A panic bar's rail is an open channel that stands 4 mm off the door, and it twists when someone leans on the push pad. This part backs it under the pad's rear end and ties it to the door there. Needed: 30,000 a year, indoors.

Datum: the latch head's front on the door's face, x along the bar.

- The rail's floor is flat for 43 mm of its width.
- Four M4 screws come from the door side at x 535 and 565, y ±11, and go up into threads inside the rail. Nothing may stand out toward the door.
- Two 5 mm door screws come down through the rail at x 586, y ±12.
- The end bracket may come as close as x 600 on a shortened bar.
- Load: 500 N sideways, 62 mm off the door. Count on all of it here.
- It should not show.

The gap is 4 mm, so a flat 4 mm plate of mild steel fills it. It runs from x 527 to 594, which leaves 6 mm to an end bracket at x 600.

Width is what resists the twist. At 38 mm the plate tips about an edge 19 mm from the middle, and the far door screw is 31 mm from that edge. The lean makes 500 x 62 = 31 Nm, which pulls up to 1000 N on that screw. The rail's flat floor still overhangs by 2.5 mm a side and hides the plate.

The M4 heads sink into 9.2 mm countersinks, which leave 1.65 mm of plate beneath them. The door screws get plain 5.5 mm holes, since their heads are up in the rail. A two-station die pierces and blanks it; the countersinks are made in a jig, and zinc plating finishes it.

The part in CadQuery (millimetres):

```python
"""Rail foot. Backs the rail on the door under the pad's rear end, so that a load on the pad doesn't twist it."""

import cadquery as cq

SIDES = (-1, 1)
RAIL_Z = 4
PLATE_T = RAIL_Z
FOOT_DOOR_HOLES, RAIL_FOOT, TONGUE_W = [(586, s * 12) for s in SIDES], (527, 594), 38
FOOT_SCREWS = [(x, s * 11) for x in (535, 565) for s in SIDES]
M4_CLEAR = 4.5
M5_CLEAR = 5.5
M4_SINK = 9.2


foot = (
    cq.Workplane("XY")
    .moveTo(sum(RAIL_FOOT) / 2, 0)
    .rect(RAIL_FOOT[1] - RAIL_FOOT[0], TONGUE_W)
    .extrude(PLATE_T)
    .edges("|Z")
    .fillet(4)
)
foot = (
    foot.copyWorkplane(cq.Workplane("XY").workplane(invert=True))
    .pushPoints(FOOT_SCREWS)
    .cskHole(M4_CLEAR, M4_SINK, 90)
)
foot = (
    foot.copyWorkplane(cq.Workplane("XY").workplane(offset=PLATE_T))
    .pushPoints(FOOT_DOOR_HOLES)
    .hole(M5_CLEAR)
)

result = foot
```
